Design the fixed core of a small outrunner motor for a quadcopter; 6,000 are needed a year. Measured up from its mounting face, four M2 screws on a 9 mm circle come through from below and reach 2.0 mm, two ball bearings of 4 mm diameter and 2 mm width have their outer faces at 0 and 7.1 mm, an insulating ring with a 6.0 mm bore has its underside at 2.3, and the wound stator's core, with a 5.2 mm bore, occupies 4.0 to 6.1. The rotor turns round all this at up to 45,000 rpm, its skirt 15.8 mm across and starting at 3.7 mm, and the part passes 1.25 N of thrust and 7 mN m of torque to the screws while taking heat out of the stator.

Both bearings, the stator and the air gap depend on one axis, so tube, steps and seats are turned from 7075 bar, which is light, holds a fine thread and conducts heat. The lobes are then milled, drilled and tapped.

The tube is 5.16 mm outside, a slip fit in the stator for bonding. Shoulders at 2.3 and 4.0 mm set the heights of ring and stator. The bearing seats are 3.99 mm, a light press. Between them the bore narrows to 3.2 mm, which leaves a 0.4 mm shoulder behind each outer ring.

Four round lobes, 3.6 mm across and 1.6 mm high, carry the M2 threads with four turns each. Torque loads each screw with only 7 / (4 x 4.5) = 0.4 N. A full disc would add weight and block air to the coils. Fillets of 0.8 mm join the lobes to the 8 mm web.

The part in CadQuery (millimetres):

```python
"""Motor base."""

import math
import cadquery as cq

MOTOR_PCD = 9
LOBE_D, LOBE_H, BASE_WEB_D, LOBE_FILLET = 3.6, 1.6, 8, 0.8
STEP_D, STEP_Z = 6.6, 2.3  # seat of the insulating ring
SHOULDER_D, STATOR_Z = 5.9, 4
TUBE_D, TUBE_Z, TUBE_BORE = 5.16, 7.1, 3.2
BEARING_W = 2
SEAT_D = 3.99
EDGE = 0.15


def polar(r, angle):
    return r * math.cos(math.radians(angle)), r * math.sin(math.radians(angle))


MOTOR_HOLES = [polar(MOTOR_PCD / 2, 45 + 90 * k) for k in range(4)]


def cylinder(d, h, z=0):
    return cq.Workplane("XY", origin=(0, 0, z)).circle(d / 2).extrude(h)


def base_plate():
    lobes = cq.Workplane("XY").pushPoints(MOTOR_HOLES).circle(LOBE_D / 2).extrude(LOBE_H)
    return (
        cylinder(BASE_WEB_D, LOBE_H)
        .union(lobes)
        .edges("|Z")
        .filter(lambda e: abs(math.hypot(e.Center().x, e.Center().y) - BASE_WEB_D / 2) < 0.01 and abs(e.Center().y) > 0.01)
        .fillet(LOBE_FILLET)
    )


base = base_plate()
for d, z in ((STEP_D, STEP_Z), (SHOULDER_D, STATOR_Z), (TUBE_D, TUBE_Z)):
    base = base.union(cylinder(d, z))
base = base.cut(cylinder(TUBE_BORE, TUBE_Z))
for z in (0, TUBE_Z - BEARING_W):
    base = base.cut(cylinder(SEAT_D, BEARING_W, z))
base = (
    base.edges("%CIRCLE")
    .filter(lambda e: abs(e.radius() - SEAT_D / 2) < 0.01 and not 1 < e.Center().z < TUBE_Z - 1)
    .chamfer(EDGE)
)
base = base.cut(cq.Workplane("XY").pushPoints(MOTOR_HOLES).circle(1).extrude(TUBE_Z))  # M2

result = base
```
